On the back of a motor, a coder's housing rides on the shaft's tail, and this part alone stops it from turning. The tail wanders up to 0.1 mm sideways and also moves a little along the axis; the housing must follow with no more than 25 N on its small bearings, yet stay stiff in rotation. Seen along the axis, the housing has M3 threads at radius 36, at 0° and 180°. The motor's wall has M3 threads at radius 50, at 90° and 270°, in almost the same plane, with 3.5 mm of free depth inside radius 45. The housing's bearing tube, 31 mm across, stands in the middle. At assembly the housing must be turned by up to 5° each way and then fixed. 4,000 are made yearly.

Two crossed pairs of blades on one flat frame do it. The pair that carries the housing's ears bends for movement one way, and the pair with the wall's lugs for the other. Against turning, the blades are loaded along their length, where they are stiff.

Each blade is 42 mm long, 1.5 mm wide and 0.3 mm thick, with its ear or lug in the middle. Four half blades about 16 mm long give 4 x 12EI/L³ = 190 N/mm, so 0.1 mm puts about 19 N on the bearings. The thin sheet also bows easily along the axis.

Hard 301 strip is springy as bought, and a laser cuts the outline in one go, with no die for 4,000 pieces. Inner corners are rounded to 1.5 mm to spare the blade roots. A 38 mm hole clears the tube. The lugs have curved slots, 5° each way about the axis, for the setting.

CAD program (CadQuery, mm):

```python
"""Flexure. Two crossed pairs of blades on one frame: it holds the coder's housing against turning, and lets it follow the shaft sideways and along the axis."""

import math
import cadquery as cq

M3_CLEAR = 3.4
FLEXURE_T = 0.3
FLEXURE_R = 36
FLEXURE_BLADE = (1.5, 42)  # wide, long
FLEXURE_GAP = 6  # between each blade and the frame
FLEXURE_BORE = 38
FLEXURE_FILLET = 1.5
FLEXURE_EAR_D = 9
FLEXURE_LUG_R = 50
FLEXURE_LUG = (10, 18)  # along the radius, across
FLEXURE_TRIM = 5  # degrees each way, for turning the housing at assembly
FLEXURE_EAR_ANGLES = [0, 180]
FLEXURE_LUG_ANGLES = [90, 270]
CODER_D = 88


def polar(radius, angle):
    return radius * math.cos(math.radians(angle)), radius * math.sin(math.radians(angle))


def circle_of(diameter, angles):
    return [polar(diameter / 2, a) for a in angles]


(wide, long), (lug_l, lug_w) = FLEXURE_BLADE, FLEXURE_LUG
slot_in, slot_out = FLEXURE_LUG_R - M3_CLEAR / 2, FLEXURE_LUG_R + M3_CLEAR / 2
slot = (
    cq.Workplane("XY")
    .moveTo(*polar(slot_in, -FLEXURE_TRIM))
    .threePointArc((slot_in, 0), polar(slot_in, FLEXURE_TRIM))
    .tangentArcPoint(polar(slot_out, FLEXURE_TRIM), relative=False)
    .threePointArc((slot_out, 0), polar(slot_out, -FLEXURE_TRIM))
    .tangentArcPoint(polar(slot_in, -FLEXURE_TRIM), relative=False)
    .close()
    .extrude(FLEXURE_T)
)
lug = [(FLEXURE_R, FLEXURE_EAR_D / 2), (FLEXURE_LUG_R - lug_l / 2, lug_w / 2), (FLEXURE_LUG_R + lug_l / 2, lug_w / 2)]
lug_body = cq.Workplane("XY").polyline([(x, -y) for x, y in lug] + lug[::-1]).close().extrude(FLEXURE_T)
ears = cq.Workplane("XY").pushPoints(circle_of(2 * FLEXURE_R, FLEXURE_EAR_ANGLES))

flexure = (
    cq.Workplane("XY")
    .circle(CODER_D / 2)
    .extrude(FLEXURE_T)
    .intersect(cq.Workplane("XY").rect(2 * FLEXURE_R + wide, 2 * FLEXURE_R + wide).extrude(FLEXURE_T))
    .cut(
        cq.Workplane("XY")
        .polarArray(FLEXURE_R - (wide + FLEXURE_GAP) / 2, 0, 360, 4)
        .rect(FLEXURE_GAP, long)
        .extrude(FLEXURE_T)
    )
)
# an ear or a lug stands in the middle of each blade
flexure = flexure.union(ears.circle(FLEXURE_EAR_D / 2).extrude(FLEXURE_T))
for angle in FLEXURE_LUG_ANGLES:
    flexure = flexure.union(lug_body.rotate((0, 0, 0), (0, 0, 1), angle))
flexure = (
    flexure.edges("|Z")
    .filter(lambda e: min(abs(e.Center().x), abs(e.Center().y)) > wide)
    .fillet(FLEXURE_FILLET)
)
flexure = flexure.cut(cq.Workplane("XY").circle(FLEXURE_BORE / 2).extrude(FLEXURE_T))
flexure = flexure.cut(ears.circle(M3_CLEAR / 2).extrude(FLEXURE_T))
for angle in FLEXURE_LUG_ANGLES:
    flexure = flexure.cut(slot.rotate((0, 0, 0), (0, 0, 1), angle))

result = flexure
```
